- One sheet of a servo motor's stator core; 214 make a core 75 mm long.
- Datum: motor axis, angles anticlockwise from behind.
- Housing bore 72 mm; the core is glued in. Two channels in the bore, 3.3 mm wide at 120° and 5 mm wide at 300°, reach out to radius 37.6 mm.
- Rotor 36 mm across, four poles, 3000 rpm. It needs 0.5 mm of air all round.
- Winding: six coils, each spanning 90°, 146 turns of 0.425 mm wire, drawn in from the bore. One coil side per slot, with film insulation round it.
- A 3 mm key pin runs along the core's outside at radius 35.9, 120°.
- A lead tube, 2.8 mm radially by 4.4 mm, passes at radius 35.95, 300°.
- Peak torque on the whole core 9.2 Nm.
- 1.28 million sheets a year.

Four poles at 3000 rpm turn the field at 100 Hz, so the core is thin electrical steel, M270-35A, 0.35 mm thick. More than a million sheets a year justify a progressive die. The strip carries bonding varnish, which joins the stack without welds.

Six coils with one side per slot give twelve slots. Teeth are 5.4 mm wide with parallel flanks, so the flux has the same width of iron all the way out. The slot runs from radius 19.6 to 29 mm, leaving a 7 mm yoke. Its mouth is 2.2 mm, wide enough to draw the wire through, and its floor corners are rounded 1 mm for the film.

The 37 mm bore gives the rotor its air. The outside is 71.95 mm, and the play in the housing is the glue line. A round notch takes half the key. A flat notch passes the lead tube. Both lie behind a tooth, where they take least from the yoke.

CAD program (CadQuery, mm):

```python
"""Lamination."""

from math import cos, radians, tan
import cadquery as cq

STATOR_SEAT_D = 72
CHANNEL_ANGLE, CHANNEL_W, CHANNEL_TOP, CHANNEL_R = 300, 5, 37.6, 0.8  # for the brake's lead tube
KEY_CHANNEL_ANGLE = 120
LAMINATION_T = 0.35
STATOR_D, STATOR_BORE = STATOR_SEAT_D - 0.05, 37  # the play is the bond line
SLOTS, TOOTH_W, SLOT_MOUTH, SLOT_TOP, SLOT_FLOOR, SLOT_R = 12, 5.4, 2.2, 19.6, 29, 1
SLOT_ANGLE = 360 / SLOTS
NOTCH_D, NOTCH_R, LEAD_NOTCH_FLOOR = 3.1, 35.9, 34.3  # a notch under each channel of the housing


def slope(angle):
    return tan(radians(angle))


def flank(u, inset=0.0):
    """Half the width of a slot at u from the axis, inset from the tooth."""
    return u * slope(SLOT_ANGLE / 2) - (TOOTH_W / 2 + inset) / cos(radians(SLOT_ANGLE / 2))


def make_slot():
    half = [
        (STATOR_BORE / 2 - 1, SLOT_MOUTH / 2),
        (SLOT_TOP, SLOT_MOUTH / 2),
        (SLOT_TOP, flank(SLOT_TOP)),
        (SLOT_FLOOR, flank(SLOT_FLOOR)),
    ]
    return (
        cq.Workplane("XY")
        .polyline(half + [(u, -v) for u, v in reversed(half)])
        .close()
        .extrude(LAMINATION_T)
        .edges("|Z")
        .filter(lambda e: abs(e.Center().x - SLOT_TOP) < 0.01)
        .fillet(0.2)
        .faces(">X")
        .edges("|Z")
        .fillet(SLOT_R)
    )


def make_lead_notch():
    return (
        cq.Workplane("XY")
        .center((LEAD_NOTCH_FLOOR + CHANNEL_TOP) / 2, 0)
        .rect(CHANNEL_TOP - LEAD_NOTCH_FLOOR, CHANNEL_W)
        .extrude(LAMINATION_T)
        .edges("|Z")
        .fillet(CHANNEL_R)
    )


def make_lamination():
    lamination = (
        cq.Workplane("XY")
        .circle(STATOR_D / 2)
        .circle(STATOR_BORE / 2)
        .extrude(LAMINATION_T)
    )
    slot = make_slot()
    for i in range(SLOTS):
        lamination = lamination.cut(slot.rotate((0, 0, 0), (0, 0, 1), (i + 0.5) * SLOT_ANGLE))
    key_notch = cq.Workplane("XY").center(NOTCH_R, 0).circle(NOTCH_D / 2).extrude(LAMINATION_T)
    lamination = lamination.cut(key_notch.rotate((0, 0, 0), (0, 0, 1), KEY_CHANNEL_ANGLE))
    return lamination.cut(make_lead_notch().rotate((0, 0, 0), (0, 0, 1), CHANNEL_ANGLE))


result = make_lamination()
```
